- Job: to stop a user from unscrewing a throttle needle out of a pressurised end cap, while leaving it adjustable.
- All depths are from the cap's full width; its drafted side face lies 0.4 mm deeper here. The hole has an M6 × 0.5 thread to 3.4 mm, a 5.5 mm bore to 4.2 mm, then a cone of 60° included angle down to a 4.8 mm bore.
- The needle's head is 4.7 mm across. It must be free to come out to 4.7 mm deep, and no further.
- The needle is set with a 2 mm hexagon key while this part is in place.
- If the needle's thread were run out, air at 42 bar would push on this part with 76 N.
- Nothing may stand out beyond the cap's full width.
- 6,000 a year.

The key has to reach the needle, so the retainer is a threaded ring, and its own socket is the passage: 3 mm across flats, broached right through. A 2 mm key passes it freely. The needle's 4.7 mm head can't, since the socket is under 3.5 mm even across its corners.

The inner end carries a short cone of the same slope as the one in the hole. It seats 0.5 mm deep there, which fixes the ring's depth without a shoulder and gives it something to be tightened against. Its tip is 4.9 mm across.

Behind the cone a plain 5.3 mm nose passes the 5.5 mm bore. The M6 × 0.5 thread is 2.4 mm long, nearly five turns, ample for 76 N. Tightening alone doesn't make the ring safe, though: a needle wound hard against it turns it the way it unscrews, and a user may take its socket for the needle's and undo it with a 3 mm key. So its thread is fitted with medium-strength threadlocker, kept off the needle. A key used with force can still break that loose, so the user's instructions must say that the ring is undone only when the cap is vented, and goes back with fresh threadlocker. The whole ring is 4.5 mm long and ends 0.2 mm inside the cap's full width. Brass C360 is turned, threaded and parted in one chucking.

CAD program (build123d, mm):

```python
"""Needle retainer. Z = 0 is its inner tip, 4.7 mm deep from the cap's full width; +Z points out of the cap. The thread takes threadlocker."""

from collections import namedtuple
from math import radians, tan
from build123d import *

Thread = namedtuple("Thread", "d pitch core")
M6_FINE = Thread(6, 0.5, 5.5)
RETAINER_L = 4.5
RETAINER_KEY = 3
RETAINER_EDGE = 0.35
RETAINER_NOSE = 5.3
RETAINER_NOSE_L = 2.1
NEEDLE_LEAD, RETAINER_SEAT = 30, 0.5  # a cone of this slope leads the needle's O-ring into its bore, and the retainer seats so deep in it
RETAINER_TIP = M6_FINE.core - 2 * RETAINER_SEAT * tan(radians(NEEDLE_LEAD))
RETAINER_CONE_L = (RETAINER_NOSE - RETAINER_TIP) / 2 / tan(radians(NEEDLE_LEAD))


def upward(face):
    return face if face.normal_at().Z > 0 else -face


def outline(corners):
    """A face from corners (x, y) or (x, y, radius)."""
    with BuildSketch(mode=Mode.PRIVATE) as sketch:
        with BuildLine():
            Polyline(*[c[:2] for c in corners], close=True)
        make_face()
        for x, y, r in (c for c in corners if len(c) > 2):
            fillet(sketch.vertices().sort_by_distance((x, y, 0))[0], r)
    return upward(sketch.sketch.face())


def turned(profile):
    """A body of revolution about Z from corners (radius, z)."""
    with BuildPart(mode=Mode.PRIVATE) as body:
        revolve(Plane.XZ * outline(profile), Axis.Z)
    return body.part


def socket(key, depth, z=0):
    """Sinks a hexagon socket down from z."""
    with BuildSketch(Plane.XY.offset(z), mode=Mode.PRIVATE) as hexagon:
        RegularPolygon(key / 2, 6, major_radius=False)
    extrude(Pos(0, 0, z) * hexagon.sketch_local.face(), depth, dir=(0, 0, -1), mode=Mode.SUBTRACT)


r, nose = M6_FINE.d / 2, RETAINER_NOSE / 2
with BuildPart() as ring:
    add(turned([(0, 0), (RETAINER_TIP / 2, 0), (nose, RETAINER_CONE_L), (nose, RETAINER_NOSE_L - RETAINER_EDGE), (r, RETAINER_NOSE_L), (r, RETAINER_L), (0, RETAINER_L)]))
    socket(RETAINER_KEY, RETAINER_L, RETAINER_L)

result = ring.part
```
